A display stand for a hanging robot has a low base: two cross members, joined by long members on which the robot's goods carrier is set down. Design the long member.

- It fits between the cross members, whose facing sides are 1,300 mm apart. Its top lies flush with theirs. They are 30 mm deep.
- At each end a plate or bracket on top ties it to the cross member or to a post. The M6 screws stand in two rows, 15 mm either side of the member's centreline, and need slot nuts or threads there. A small bracket at its side has one more M6 screw, 15 mm below the top.
- Load: the laden carrier, 76 N, anywhere along it. Sag at most 1 mm.
- Three members lie side by side, their centrelines 200 mm apart. The carrier stands on the outer two, on four feet 12 mm across, in two rows 339 mm apart.
- Brackets may have to be added or moved later without drilling.
- Indoor use. 60 a year.

Brackets that move without drilling call for slotted aluminium profile, and at 60 a year a saw cut is all the work it needs. The section is 60 x 30 mm, laid flat and cut to 1,300 mm. Its two upper slots lie 30 mm apart, right under the two rows of screws. A slot in each side, at mid-depth, serves the small bracket, and the 30 mm depth matches the cross members.

The sag settles the width. The section's second moment is about 58,500 mm⁴, so 76 N at mid-span gives 76 x 1300³ / (48 x 69,000 x 58,500) = 0.9 mm. A 30 x 30 mm profile of the same series has about 30,500 mm⁴ and would sag 1.7 mm. It would also have only one slot on top.

The profile suits the carrier, but the spacing of 200 mm doesn't. It puts the outer members' inner edges 340 mm apart, so each foot catches only 5.5 mm of its member, and a carrier that lands 6 mm to one side drops a row of feet off the edge. The base's designer is therefore asked to move both outer members 10 mm inward, to 190 mm from the middle one, before the stand is built. The feet then stand within their width, with 3.5 mm to spare. Each foot reaches over part of the inner upper slot, but at 8.4 mm that is too narrow to take it. Each outer member also bears angle brackets, screwed to its outer upper slot, whose upright legs now stand 15 mm from the carrier's sides. Moved along with the member they would leave 5 mm, and a carrier 6 mm to one side would land on them. So the base's designer is also asked to turn them round, upright legs outward, which leaves 19 mm to their screw heads. The profile and its length stay as they are. The model below shows one member alone, which is the same at either spacing.

CAD program (build123d, mm):

```python
"""Stand runner, the long member. Drawn on end: z runs along it, x across its width and y through its depth."""

from build123d import *

RAIL_TOP = 1300
RAIL_LENGTH = 1500
POST_Y = (-597, 733)
BASE_TOP = 231
BASE_HALF = 287
ARM_HALF = 98
PROFILES = {"Rail": (20, 40, RAIL_LENGTH, 20), "Stand arm": (30, 30, 2 * ARM_HALF, 30), "Stand post": (60, 30, RAIL_TOP - 70 - BASE_TOP, 30),
            "Stand foot": (30, 30, 2 * BASE_HALF, 30), "Stand runner": (60, 30, POST_Y[1] - POST_Y[0] - 30, 30)}


def slotted_section(width, height, module):
    slot = module * 0.28
    with BuildSketch() as section:
        RectangleRounded(width, height, 1)
        for along, across, turn in ((width, height, 0), (height, width, 90)):
            with PolarLocations(across / 2, 2, start_angle=90 - turn):
                with GridLocations(0, module, 1, round(along / module)):
                    Rectangle(module * 0.56, slot, mode=Mode.SUBTRACT)
                    with Locations((-module * 0.19, 0)):
                        Rectangle(module * 0.18, module * 0.4, mode=Mode.SUBTRACT)
        with GridLocations(module, module, round(width / module), round(height / module)):
            Circle(module * 0.11, mode=Mode.SUBTRACT)
        if module > 20:
            with GridLocations(width - 8.5, height - 8.5, 2, 2):
                Rectangle(5.5, 5.5, mode=Mode.SUBTRACT)
        if width != height:
            Rectangle(*(module * (0.45 if side > module else 0.85) for side in (width, height)), mode=Mode.SUBTRACT)
    return section.sketch


def profile(width, height, length, module):
    with BuildPart() as bar:
        extrude(slotted_section(width, height, module), amount=length)
    return bar.part


result = profile(*PROFILES['Stand runner'])
```
